Steel strap, 16 mm wide and up to two layers of 0.63, must stay centred as it leaves the back of our strapping tool. Design the guide that does this; we need 1,200 a year.

Axes: y across, away from the open side; z up from the sole; mm. The strap's centre is at y −4 and its bed at z 11.6. The guide screws to a flat, vertical steel face square to the strap, with M4 threads at (−13, 23) and (−1, 23).

That face swings with the feed unit. With the thickest strap gripped, the guide stands up to 2.9 higher than when empty; with the unit opened, at least 5.3 higher. Opened, both layers must slide in flat from the near side. Gripped, they must not slip out again. Strap edges are sharp and run past at 120 mm/s, with scale on them.

One flat profile can do the whole job, so the guide is laser cut from 5 mm C45, hardened to 45 HRC against the strap's edges, tumbled and blackened.

The slot is 16.6 mm wide, 0.3 mm clear on each side. Its far leg runs down to z 2, so it still stops the strap when the unit is open.

The near lip's height is the critical size. Gripped, it must be below the bed at 11.6; opened, it must clear two layers at 12.9. At z 8.5 it stands at 11.4 or lower when gripped and at 13.8 when opened. That leaves 0.2 mm of hold and 0.9 mm of entry.

The roof is at z 16, and the screws sit 7 mm above it in countersunk holes, so nothing sticks out to snag. The corners are rounded to 0.8 mm.

The model, in CadQuery:

```python
"""Rear guide. Lies flat: its x is the brief's y, its y the brief's z, and its z leads away from the face it screws to."""

import cadquery as cq

STRAP_Y = -4
CHANNEL = 16.6
GUIDE_T, GUIDE_ROOF, GUIDE_LIP = 5, 16, 8.5
REAR_GUIDE_SCREWS = [(-13, 23), (-1, 23)]

NEAR_EDGE, FAR_EDGE = STRAP_Y - CHANNEL / 2, STRAP_Y + CHANNEL / 2
REAR_GUIDE = [(-20, GUIDE_LIP), (NEAR_EDGE, GUIDE_LIP), (NEAR_EDGE, GUIDE_ROOF), (FAR_EDGE, GUIDE_ROOF), (FAR_EDGE, 2), (9, 2), (9, 29.5), (-20, 29.5)]

guide = (
    cq.Workplane("XY")
    .polyline(REAR_GUIDE)
    .close()
    .extrude(GUIDE_T)
    .edges("|Z")
    .fillet(0.8)
    .faces(">Z")
    .workplane(origin=(0, 0, GUIDE_T))
    .pushPoints(REAR_GUIDE_SCREWS)
    .cskHole(4.5, 9.2, 90)
)

result = guide
```
